- Outer ring of a drone motor's rotor: it holds the magnets and closes their magnetic circuit.
- Datum: the ring's lower end. The rotor cap's shoulder lies at 21.7 mm.
- Cap: 69.4 mm outside, with a spigot of 66.44 mm that enters the top 4.7 mm. Slots in the spigot's end take the upper 1.5 mm of the magnets and space them.
- Magnets: 28, each 6 mm wide, 18 mm high and 1.45 g, on a 66.3 mm outside diameter, from 0.5 to 18.5 mm. Each gives about 1 T at its face, with alternating poles.
- Speed 6,250 rpm, peak torque 3.4 N m.
- Spray, fertiliser and hosing reach it on all sides.
- 30,000 a year.

Flux decides the wall here. Half of each magnet's flux turns sideways through the ring: 1 T x 3 x 18 mm into 1.5 x 21.7 mm makes about 1.7 T, close to what mild steel carries. So the wall is 1.5 mm of S235, and the outside comes flush with the cap at 69.4 mm. Aluminium would not close the circuit at all.

Strength follows easily. At 6,250 rpm a magnet pulls 0.00145 x 654² x 0.032 = 20 N, and the hoop stress from magnets and ring stays below 10 MPa. The bore of 66.4 mm is 0.04 mm under the spigot, which strains the ring by 0.0006, at most about 130 MPa.

It is turned from steel tube, with 0.3 mm chamfers that lead the cap in. Mild steel rusts in fertiliser, so the ring is painted, but with its bore masked: a coat of 0.05 mm there would fill the magnets' glue gap and raise the press from 0.04 to 0.14 mm. Once the magnets are glued in, the bare steel between and below them is sealed with a thin coat of epoxy.

CAD program (CadQuery, mm):

```python
"""Rotor ring."""

import cadquery as cq

LEAD_IN = 0.3
BELL_D = 69.4
RING_Z = 30.7
RING_TOP = 52.4
RING_BORE = 66.4


def sleeve_profile(bore, outside, height, edge=LEAD_IN):
    r, R = bore / 2, outside / 2
    return [(r + edge, 0), (R - edge, 0), (R, edge), (R, height - edge), (R - edge, height), (r + edge, height), (r, height - edge), (r, edge)]


def ring_profile():
    return sleeve_profile(RING_BORE, BELL_D, RING_TOP - RING_Z)


profile = ring_profile()

result = cq.Workplane("XZ").polyline(profile).close().revolve(360, (0, 0, 0), (0, 1, 0))
```
